Each end of a servo motor's magnet rotor needs a ring that closes the row of magnets and offers metal to remove when the rotor is balanced.

- Shaft seat: 34.06 mm across. The ring must stay tight without a key at 5,000 rpm and 100 K of warming.
- Magnets and core: a flat face, 86 mm across, against which the ring bears. Magnetic flux must not short-circuit through the ring at the magnets' ends.
- At the front end the ring fills the 5 mm between this face and a shoulder of the shaft. The rear ring is the same part.
- A bandage is wound round the magnets at 86 mm and runs 4 mm onto each ring.
- The winding and its insulation leave a bore of 91.6 mm round it.
- 12,000 rings a year.

Steel would carry flux from one magnet's end to the next, so the ring is brass. C360 also turns and drills quickly, which suits both making and balancing it.

The ring is 5 mm thick and 86 mm across, flush with the magnets, so the bandage runs on without a step. The balancing holes go into the outer face and leave the rim under the bandage whole.

Its bore is 34.00 mm, which gives 0.06 mm of interference. Brass grows more than steel: 8 × 10⁻⁶ × 100 K × 34 mm takes 0.027 mm. Speed takes about 0.001 mm, so half the fit remains and no key is needed.

It is turned and parted from hollow bar, and the face that bears on the magnets is faced afterwards. Chamfers of 0.5 mm at the bore lead it onto the shaft; the rim's inner edge has only 0.3 mm, to support the bandage.

The model, in CadQuery:

```python
"""Balance ring. z = 0 bears on the stack; the rotor is balanced by drilling the other face."""

import cadquery as cq

LEAD_IN = 0.5
MAGNET_T = 3.5
CORE_D = 79
ROTOR_D = CORE_D + 2 * MAGNET_T
RING_T = 5
RING_BORE = 34

bore, rim = RING_BORE / 2, ROTOR_D / 2

# Half the section, through points (radius, z)
result = (
    cq.Workplane("XZ")
    .polyline([
        (bore, LEAD_IN),
        (bore + LEAD_IN, 0),
        (rim - 0.3, 0),
        (rim, 0.3),
        (rim, RING_T - LEAD_IN),
        (rim - LEAD_IN, RING_T),
        (bore + LEAD_IN, RING_T),
        (bore, RING_T - LEAD_IN),
    ])
    .close()
    .revolve(360, (0, 0, 0), (0, 1, 0))
)
```
